- Job: housing of a hand-swung camera head on a kitchen machine. One a year.
- Datum: pivot axis, head shut; x forward, y left, z up.
- Flat walls at y ±44.5. Rubber pads reach x 2 behind.
- Right pivot: 8 mm hinge barrel, y -36 to -1.7, with a 1.2 mm flange down to z -18; two M3 screws at y -18.7 and -6.7, z -12.
- Left pivot: 11 mm hollow bush entering from y 21 to 16; leads pass through. Its other end sits in a fixed knuckle, 16 mm across, y 22.2 to 42.
- Camera carrier: 76.4 mm square, centred at x 45, looks along -z; four M3 screws at ±27.
- Start key: 17 by 30 mm, on the front at z -90, travel 1.5.
- Key's circuit board: front face at x 80.5, two M2 screws at y ±17, z -90.
- Visor, glued under the lip: 88 by 7 by 3 mm, with a tongue 70 by 2 mm, 2.5 high, at x 98.
- Stop lugs, M3, both sides: radius 84, 62.5° below forward.
- Catch magnets, 20 by 3, both sides: radius 66, 72° below forward.
- The complete head may load the pivot with 0.3 N m.
- Loads: 9 N on the key, 10 N at the lower front edge. Up to 35 °C.

One piece a year rules out a mould, and the shell needs bosses, wells and pivots inside a closed form, so it is filament printed in PLA and painted.

The pivot's limit sets the wall: 1.6 mm for most of the shell, and thicker at inserts, magnets, pivots and the rear opening. The head is 87 mm wide, 1 mm clear of each wall. A lip 6 mm thick hangs 8 mm below the camera face and gives the fingers an edge.

The shell prints on its flat front. A covered opening in the rear face, 70 by 74 mm clear, lets supports out and key, board and leads in.

The start key slides in a well 16 mm deep with 0.25 mm play a side; the depth limits its tilt when it is pressed off centre. The magnets lie in pockets under a 0.75 mm skin, so the sides stay smooth and the pull stays strong. The knuckle for the bush is 16 mm across, with a slanting way for the leads.

CAD program (CadQuery, mm):

```python
"""Head shell."""

import math
import cadquery as cq

WALL = 2.5
PLAY = 0.3  # round printed pieces
HEAD_Y, HEAD_BACK, HEAD_FRONT, FACE_Z = 43.5, 2, 101, -137
HEAD_WALL = 1.6  # thin, since the hinge and the hand carry it
HEAD_TOP, HEAD_CROWN_R, HEAD_CROWN_X, HEAD_BROW_R, CHIN_R, EDGE_R = 16.5, 137, 71.5, 24, 5, 1
LIP_T, LIP_Z, LIP_R = 6, -145, 5
TONGUE = (70, 2, 2.5)
LENS_X, RECESS, RECESS_DEEP, MOUNT_T = 45, 77, 6.5, 3
MOUNT_Z = FACE_Z + RECESS_DEEP
CAMERA = (20, 60)
CAMERA_Z = -111
HATCH_Y, HATCH_Z, HATCH_LEDGE = 38, (-122, -24), 3
KEY = (17, 30)
KEY_R = 2
KEY_Z = -90
KEY_GUIDE = 16
KEY_PLAY = 0.25
KEY_BOARD_X = 80.5
KEY_BOARD_HOLES = [(-17, 0), (17, 0)]
BAND_T = 1.2
BARREL_D = 8
FLANGE_LONG = 18
LEAF_Y, BAND_Y = (-36, -24), (-23.7, -1.7)
KNUCKLE_R = 8
HEAD_KNUCKLE_Y = (3, 21)
BUSH_D = 11
BUSH_BORE = 8
BUSH_LONG = 5
LUG_R = 84
LUG_ANGLE = -62.5
CATCH_D = 20
CATCH_H = 3
CATCH_SKIN = 0.75
CATCH_R = 66
CATCH_ANGLE = -72
INSERT_M3 = (4, 6)
INSERT_M2 = (3, 4)
BEHIND = (-1, 0, 0)
DOWN = (0, 0, -1)


def seat(at, way):
    """A place on a face, with z pointing out of it."""
    return cq.Plane(origin=at, normal=way)


def both(half):
    return -half, half


def polar(r, angle):
    return r * math.cos(math.radians(angle)), r * math.sin(math.radians(angle))


HATCH_SEATS = [seat((HEAD_BACK + WALL, y, z), BEHIND) for y in (-31, 31) for z in (HATCH_Z[0] + 7, HATCH_Z[1] - 7)]
MOUNT_SEATS = [seat((LENS_X + a, b, MOUNT_Z + MOUNT_T), DOWN) for a in (-27, 27) for b in (-27, 27)]
BAND_SEATS = [seat((HEAD_BACK + BAND_T, y, -12), BEHIND) for y in (BAND_Y[0] + 5, BAND_Y[1] - 5)]
LUG_SEATS = [seat((polar(LUG_R, LUG_ANGLE)[0], s * HEAD_Y, polar(LUG_R, LUG_ANGLE)[1]), (0, s, 0)) for s in (1, -1)]
KEY_SEATS = [seat((KEY_BOARD_X, a, KEY_Z + b), BEHIND) for a, b in KEY_BOARD_HOLES]
CATCH_HEAD = polar(CATCH_R, CATCH_ANGLE)
HEAD_MAGNETS = [seat((CATCH_HEAD[0], s * (HEAD_Y - CATCH_SKIN), CATCH_HEAD[1]), (0, -s, 0)) for s in (1, -1)]


def rods(seats, d, z0, z1):
    """A rod on each seat, from z0 to z1 along its z."""
    return cq.Workplane().newObject(
        [cq.Workplane(place).workplane(offset=z0).circle(d / 2).extrude(z1 - z0).val() for place in seats]
    )


def block(xs, ys, zs):
    spans = (xs, ys, zs)
    return cq.Workplane().box(*(abs(b - a) for a, b in spans)).translate(tuple(sum(span) / 2 for span in spans))


def barrel(d, y0, y1):
    """A cylinder on the hinge's axis, from y0 to y1."""
    return cq.Workplane("XZ", origin=(0, y1, 0)).circle(d / 2).extrude(y1 - y0)


def insert_holes(seats, size=INSERT_M3):
    return rods(seats, size[0], -size[1] - 1, 0)


def pad(w, h, r):
    return cq.Sketch().rect(w, h).vertices().fillet(r)


def key_opening(more):
    return (
        cq.Workplane("YZ", origin=(HEAD_FRONT - KEY_GUIDE, 0, KEY_Z))
        .placeSketch(pad(KEY[0] + 2 * more, KEY[1] + 2 * more, KEY_R + more))
        .extrude(KEY_GUIDE)
    )


def head_profile(wall=0.0):
    """The head's side view with its lip, or that of the room inside it."""
    back, front = HEAD_BACK + (WALL + wall if wall else 0), HEAD_FRONT - wall
    crown_z, crown_r = HEAD_TOP - HEAD_CROWN_R, HEAD_CROWN_R - wall
    # centre of the brow's arc, seen from the centre of the crown's
    brow_x = HEAD_FRONT - HEAD_BROW_R - HEAD_CROWN_X
    brow_z = math.sqrt((HEAD_CROWN_R - HEAD_BROW_R) ** 2 - brow_x**2)
    reach = crown_r / (HEAD_CROWN_R - HEAD_BROW_R)

    side = cq.Workplane("XZ").moveTo(back, FACE_Z + wall)
    if wall:
        side = side.lineTo(front, FACE_Z + wall)
    else:
        side = (
            side.lineTo(front - LIP_T - LIP_R, FACE_Z)
            .tangentArcPoint((front - LIP_T, FACE_Z - LIP_R), relative=False)
            .lineTo(front - LIP_T, LIP_Z)
            .lineTo(front, LIP_Z)
        )
    return (
        side.lineTo(front, crown_z + brow_z)
        .tangentArcPoint((HEAD_CROWN_X + brow_x * reach, crown_z + brow_z * reach), relative=False)
        .tangentArcPoint((back, crown_z + math.sqrt(crown_r**2 - (back - HEAD_CROWN_X) ** 2)), relative=False)
        .close()
    )


def make_room():
    room = (
        head_profile(HEAD_WALL)
        .extrude(HEAD_Y - HEAD_WALL, both=True)
        .cut(block((0, LENS_X + RECESS / 2 + HEAD_WALL), both(HEAD_Y), (FACE_Z, MOUNT_Z + MOUNT_T + HEAD_WALL)))
        .cut(block((0, 12), both(HEAD_Y), (HATCH_Z[1] - HATCH_LEDGE, HEAD_TOP)))
    )
    for place in HATCH_SEATS:
        _, y, z = place.origin.toTuple()
        room = room.cut(block((0, 13), (y - math.copysign(4.5, y), math.copysign(HEAD_Y, y)), (z - 4.5, z + 4.5)))
    return (
        room.cut(rods(MOUNT_SEATS + LUG_SEATS, 9, -8.5, 0))
        .cut(rods(KEY_SEATS, 6.5, KEY_BOARD_X - HEAD_FRONT, 0))
        .cut(key_opening(KEY_PLAY + HEAD_WALL))  # the key's well
        .cut(rods(HEAD_MAGNETS, CATCH_D + 4, 0, CATCH_H))
    )


def make_head_shell():
    shell = head_profile().extrude(HEAD_Y, both=True)
    shell = shell.edges("|Z and <X").fillet(CHIN_R)
    shell = shell.faces("<X").edges("<Z").fillet(EDGE_R)
    shell = (
        shell.edges()
        .filter(lambda e: abs(e.Center().y) > HEAD_Y - 0.01)
        .filter(lambda e: e.Center().z > 0 or e.Center().x > HEAD_FRONT - 0.01)
        .fillet(EDGE_R)
    )
    shell = shell.union(barrel(2 * KNUCKLE_R, *HEAD_KNUCKLE_Y)).cut(make_room())

    # camera recess, key opening, groove for the visor's tongue
    recess = (
        cq.Workplane("XY", origin=(LENS_X, 0, FACE_Z))
        .placeSketch(pad(RECESS, RECESS, 2))
        .extrude(RECESS_DEEP + MOUNT_T)
    )
    camera = (
        cq.Workplane("XY", origin=(LENS_X, 0, MOUNT_Z))
        .placeSketch(pad(CAMERA[0] + 14, CAMERA[1] + 6, 3))
        .extrude(CAMERA_Z - MOUNT_Z)
    )
    groove = (
        cq.Workplane("XY", origin=(HEAD_FRONT - LIP_T / 2, 0, LIP_Z))
        .slot2D(TONGUE[0] + PLAY, TONGUE[1] + PLAY, 90)
        .extrude(TONGUE[2] + PLAY)
    )
    shell = shell.cut(recess).cut(camera).cut(key_opening(KEY_PLAY)).cut(groove)

    # opening in the rear face, with a ledge for its cover
    rear = cq.Workplane("YZ", origin=(HEAD_BACK, 0, sum(HATCH_Z) / 2))
    hatch_long = HATCH_Z[1] - HATCH_Z[0]
    shell = shell.cut(rear.placeSketch(pad(2 * HATCH_Y, hatch_long, 5)).extrude(WALL))
    shell = shell.cut(rear.placeSketch(pad(2 * (HATCH_Y - HATCH_LEDGE), hatch_long - 24, 3)).extrude(2 * WALL))

    # hinge seat, bush seat and cable way
    bush_end = HEAD_KNUCKLE_Y[1] - BUSH_LONG - PLAY
    cable_way = (
        cq.Workplane("XZ", origin=(0, bush_end, 0))
        .center(*polar(10, -35))
        .slot2D(28, BUSH_BORE, -35)
        .extrude(bush_end - HEAD_KNUCKLE_Y[0] - 2)
    )
    shell = (
        shell.cut(barrel(BARREL_D + 1, LEAF_Y[0] - 0.5, BAND_Y[1] + PLAY))
        .cut(block((0, HEAD_BACK + BAND_T), (BAND_Y[0] - PLAY, BAND_Y[1] + PLAY), (-FLANGE_LONG - PLAY, 0)))
        .cut(barrel(2 * KNUCKLE_R + 1, HEAD_KNUCKLE_Y[1], HEAD_Y))
        .cut(barrel(BUSH_D + 0.2, bush_end, HEAD_KNUCKLE_Y[1]))
        .cut(cable_way)
    )
    return (
        shell.cut(insert_holes(HATCH_SEATS + MOUNT_SEATS + BAND_SEATS + LUG_SEATS))
        .cut(insert_holes(KEY_SEATS, INSERT_M2))
        .cut(rods(HEAD_MAGNETS, CATCH_D + PLAY, 0, CATCH_H))
    )


result = make_head_shell()
```
